This plate closes the top of a palletizing robot's stand, an octagonal steel tube 800 mm over its flats that is welded to it from below, and carries the robot's three feet. From the plate's centre, with 0° square to a flat, pairs of M24 bolts sit at radius 420, 4.9° either side of 72°, 192° and 312°, and reach 34 mm into the plate; two 20 mm pins stand at radius 379, at 79.7° and 184.3°. Each foot is 200 wide and covers the plate out to radius 445. A cable floor of 494 mm diameter stands in the middle, on a hatch held from below by four M8 screws on a 540 circle, at 45°, 135°, 225° and 315°. The joint sees about 25 kN m of tilt and, in a crash, 40 kN m of twist. The stand is also lifted alone. We need 300 a year.

The feet stand nearly over the tube's wall, so the plate mostly passes load straight down, and thread length sets its thickness. I use S235, which welds to the tube, 36 mm thick: that is 1.5 diameters of M24 thread. Tilt about two feet lifts the third with 25/0.627 = 40 kN, or 20 kN a bolt. The crash puts 40/0.42 = 95 kN round the bolt circle, 16 kN a bolt, which friction under the feet can hold.

The outline is an octagon 920 over its flats, flame-cut at this thickness, and leaves a 60 mm ledge for the weld. The M24 threads get in the weld's way: they run right through the plate, three open over the tube's 9.5 mm wall and three only 3 to 7 mm outside it, and weld metal in them would stop the bolts, which end 2 mm short of the underside. So the weld has a gap of 45 mm at each of the six, which leaves 2,380 of its 2,650 mm, and the threads are cut before welding, or the drill would bite into the wall. The opening is 500, which clears the cable floor by 3 mm all round. The hatch's M8 threads are blind from below. Three M16 threads at radius 335 take lifting eyes, and the feet cover them later. Eight 6.6 mm holes hold the plate while its top is faced after welding; their screws' heads stand on top, out to radius 275, so only the ring outside radius 280, where the robot stands, is faced, from 38.1 mm plate down to the 36. The middle stays 2.1 mm proud, and fits into the robot's base, which is open there out to radius 283. The pin holes are reamed 28 deep and stay blind.

The model, in CadQuery:

```python
"""Top plate."""

import math
import cadquery as cq

BASE_TURN = 42


def turned(x, y, angle):
    """A point turned about the plate's centre."""
    a = math.radians(angle)
    return (x * math.cos(a) - y * math.sin(a), x * math.sin(a) + y * math.cos(a))


PLATE_CORNER = 498
TOP_T = 36
PLATE_STOCK = 38.1  # plate as bought; it is faced to TOP_T where the robot stands
MANHOLE = 500
FEET = (30, 150, 270)
FOOT_BOLTS = [turned(418, side * 36, foot) for foot in FEET for side in (-1, 1)]  # threads cut before welding; the weld has a gap of 45 at each
FOOT_DOWELS = [(x, 232) for x in (300, -300)]
HATCH_SCREWS = (540, 4)
PEDESTAL_EYES = [turned(335, 0, foot) for foot in FEET]  # for eyebolts DIN 580 M16, which lift the pedestal alone

plate = (
    cq.Workplane("XY")
    .transformed(rotate=(0, 0, 22.5))
    .polygon(8, 2 * PLATE_CORNER)
    .circle(MANHOLE / 2)
    .extrude(PLATE_STOCK)
)

# after welding, round the heads of the tooling screws
facing = (
    cq.Workplane("XY", origin=(0, 0, TOP_T))
    .circle(PLATE_CORNER + 5)
    .circle(560 / 2)
    .extrude(PLATE_STOCK - TOP_T)
)
plate = plate.cut(facing)

# robot's feet: M24 threads, reamed dowel holes and M16 eyebolts
top = cq.Workplane("XY", origin=(0, 0, TOP_T)).transformed(rotate=(0, 0, BASE_TURN))
plate = plate.copyWorkplane(top).pushPoints(FOOT_BOLTS).hole(24)
plate = plate.copyWorkplane(top).pushPoints(FOOT_DOWELS).cskHole(20, 20 + 2 * 0.4, 90, depth=28)
plate = plate.copyWorkplane(top).pushPoints(PEDESTAL_EYES).hole(16)

# hatch: blind M8 threads from below, drilled three pitches deeper
plate = (
    plate.copyWorkplane(cq.Workplane("YX"))
    .polarArray(HATCH_SCREWS[0] / 2, 45, 360, HATCH_SCREWS[1])
    .cboreHole(6.8, 8, 20, depth=20 + 3 * 1.25)
)

# clearance for the M6 screws that hold it while it is faced
plate = (
    plate.copyWorkplane(cq.Workplane("XY", origin=(0, 0, PLATE_STOCK)))
    .polarArray(HATCH_SCREWS[0] / 2, 22.5, 360, 8)
    .hole(6.6)
)

result = plate
```
